Four round glass filters ride in a turning disc, and each needs something to keep it in its seat. That is this part; we need 20 a year.

The filter is 50 mm across and 3 mm thick. It lies on a foam pad in a seat 50.6 mm wide, and its face comes level with the disc when the pad is squeezed to 1 mm. The light path needs 46 mm clear. The disc has three M2 threads round each seat, 120° apart on a radius of 28.5 mm from the filter's centre. The screws' heads are 4 mm across and 1.6 mm high.

Neighbouring seats are 55.3 mm apart, centre to centre. A fixed cover runs 3.5 mm from the disc's face. The part mustn't chip the glass or reflect light into the camera.

Black acetal sheet is soft against glass and reflects little. Laser cutting makes the whole outline in one step, with no tool to pay for at 20 a year.

Height is tight. With a 1 mm sheet and a 1.6 mm screw head, 0.9 mm remains to the cover.

The bore is 46.5 mm, so the ring covers 1.75 mm of the filter's edge all round and leaves the light path free. Its outside is 53.5 mm: it bridges the gap round the glass and still clears a neighbour's ring by 1.8 mm. A full rim wide enough for the screws would run into the next ring, so the screws sit in three ears, 5.6 mm across, on the 28.5 mm radius. Their holes are 2.4 mm for M2. The squeezed foam behind the glass keeps it pressed against the ring, so it can't rattle.

The model, in OpenSCAD:

```openscad
// Filter ring.

$fn = 192;

CLEAR_M2 = 2.4;
APERTURE_D = 46.5;
RING_D = 53.5;
RING_T = 1;
RING_BOLT_R = 28.5;
RING_EAR_D = 5.6;

eps = 0.01;

module circle_of(count, radius, start = 0) {
    for (k = [0 : count - 1])
        rotate([0, 0, start + k * 360 / count])
            translate([radius, 0, 0])
                children();
}

difference() {
    union() {
        cylinder(d = RING_D, h = RING_T);
        circle_of(3, RING_BOLT_R, 180)
            cylinder(d = RING_EAR_D, h = RING_T);
    }
    translate([0, 0, -eps]) {
        circle_of(3, RING_BOLT_R, 180)
            cylinder(d = CLEAR_M2, h = RING_T + 2 * eps);
        cylinder(d = APERTURE_D, h = RING_T + 2 * eps);
    }
}
```
